This is the hub and rim of a robot's drive wheel, under a solid polyurethane tyre of 140 mm outside diameter, 8 mm thick and 40 wide.

Datum is the face of the axle's flange, outboard positive. The flange is 60 mm across and 7 thick, with a 30 mm pilot 5 mm long and four M6 threads on a 46 mm circle. The tyre lies from −34 to +6. A fixed bearing housing of 62 mm diameter reaches out to −10.5 inside the wheel, and its 90 mm flange ends at −37.5. A cover of 132 mm diameter closes the outer face, held by six M3 screws on a 110 mm circle.

Peak torque is 45 N m, and the wheel can carry 2.1 kN on a raised sill. The tyre must hold without relying on a bond. 4,000 a year.

The bearing housing has to stand inside the wheel, so the core is a cup: a 6 mm web at the outer face and a rim 124 mm across and 40 wide. It is turned from 6061 bar, since every main surface is round and runs true to the 30 mm bore.

The cup opens from 98 to 102 mm, well clear of the 62 mm housing, and leaves a rim 11 to 13 mm thick.

The tyre is moulded on and grips by shape. Two grooves, 5 mm wide and 3 deep, hold it sideways. Twelve drilled pockets, 6 mm across and 4 deep, take the torque: 45 N m at 62 mm radius is 730 N, or 60 N a pocket. Four 6.6 mm holes take the axle's screws, and six M3 threads in the rim hold the cover.

CAD program (FreeCAD, mm):

```python
"""Wheel core. z points outboard along the axle; the datum, the face of the axle's flange, lies at z = 53.5."""

import FreeCAD as App
import Part
from FreeCAD import Vector
from math import cos, radians, sin

TRACK, WHEEL_D, WHEEL_W, TYRE_T = 440, 140, 40, 8
CAP_SCREW_R = 55
CAP_SCREW_COUNT = 6
RIM_GROOVE, RIM_GROOVE_IN, RIM_POCKET, RIM_POCKETS = (5, 3), 6, (6, 4), 12  # width and depth of the keys that the tyre is moulded into
ROCKER_X = 180
FACING = 0.5  # milled off each side of the rocker, the plate that carries the drive; z = 0 is its milled inboard face
DRIVE_X = ROCKER_X + FACING
HUB_BOLT_R = 23
WEB_T = 6
WHEEL_IN, WHEEL_OUT = (TRACK - WHEEL_W) / 2 - DRIVE_X, (TRACK + WHEEL_W) / 2 - DRIVE_X
Z = Vector(0, 0, 1)
CLEAR = {3: 3.4, 4: 4.5, 5: 5.5, 6: 6.6, 8: 9}
PITCH = {3: 0.5, 4: 0.7, 5: 0.8, 6: 1, 8: 1.25, 12: 1.75}


def ring(r, count, first=0):
    """Points on a bolt circle."""
    return [(r * cos(radians(first + 360 * k / count)), r * sin(radians(first + 360 * k / count))) for k in range(count)]


def rounds(d, points, start, end, d_end=None):
    """Cylinders, or cones that end at d_end, on points of the XY plane and between two heights."""
    way = Z if end > start else -Z
    places = [Vector(x, y, start) for x, y in points]
    if d_end:
        return [Part.makeCone(d / 2, d_end / 2, abs(end - start), at, way) for at in places]
    return [Part.makeCylinder(d / 2, abs(end - start), at, way) for at in places]


def tapped(m, points, start, end):
    """Blind threads from start to end, with the core hole three pitches deeper."""
    way, core = (1 if end > start else -1), round(m - PITCH[m] + 0.01, 1)
    floor = end + way * 3 * PITCH[m]
    return (
        rounds(m, points, start, end)
        + rounds(core, points, end, floor)
        + rounds(core, points, floor, floor + way * 0.3 * core, 0.01)
    )


def turned(profile):
    """Revolves a section of (radius, z) points about the z axis."""
    points = [Vector(r, 0, z) for r, z in profile]
    face = Part.Face(Part.makePolygon(points + points[:1]))
    return face.revolve(Vector(0, 0, 0), Z, 360)


HUB_BOLTS = ring(HUB_BOLT_R, 4, 45)
CAP_BOLTS = ring(CAP_SCREW_R, CAP_SCREW_COUNT, 30)
WEB_Z, CORE_R = WHEEL_OUT - WEB_T, WHEEL_D / 2 - TYRE_T


def rim_keys():
    """Where the tyre reaches into its core: two grooves hold it sideways, and a ring of drilled pockets takes the torque."""
    (wide, deep), (d, depth) = RIM_GROOVE, RIM_POCKET
    keys = []
    for z in (WHEEL_IN + RIM_GROOVE_IN, WHEEL_OUT - RIM_GROOVE_IN - wide):
        at = Vector(0, 0, z)
        keys.append(Part.makeCylinder(CORE_R + 1, wide, at).cut(Part.makeCylinder(CORE_R - deep, wide, at)))
    for x, y in ring(1, RIM_POCKETS):
        out = Vector(x, y, 0)
        middle = Vector(0, 0, (WHEEL_IN + WHEEL_OUT) / 2)
        floor = middle + out * (CORE_R - depth)
        tip = middle + out * (CORE_R - depth - 0.3 * d)
        keys.append(Part.makeCylinder(d / 2, depth + 1, floor, out))
        keys.append(Part.makeCone(0, d / 2, 0.3 * d, tip, out))
    return keys


def make_wheel_core():
    part = turned([(15.5, WEB_Z), (49, WEB_Z), (51, WHEEL_IN), (CORE_R, WHEEL_IN), (CORE_R, WHEEL_OUT), (15, WHEEL_OUT), (15, WEB_Z + 0.5)])
    corner = [e for e in part.Edges if isinstance(e.Curve, Part.Circle) and abs(e.Curve.Radius - 49) < 1e-4]
    part = part.makeFillet(3, corner)
    part = part.cut(rim_keys())
    part = part.cut(rounds(CLEAR[6], HUB_BOLTS, WEB_Z, WHEEL_OUT))
    part = part.cut(tapped(3, CAP_BOLTS, WHEEL_OUT, WHEEL_OUT - 8))
    return part.removeSplitter()


result = make_wheel_core()
Part.show(result)
```
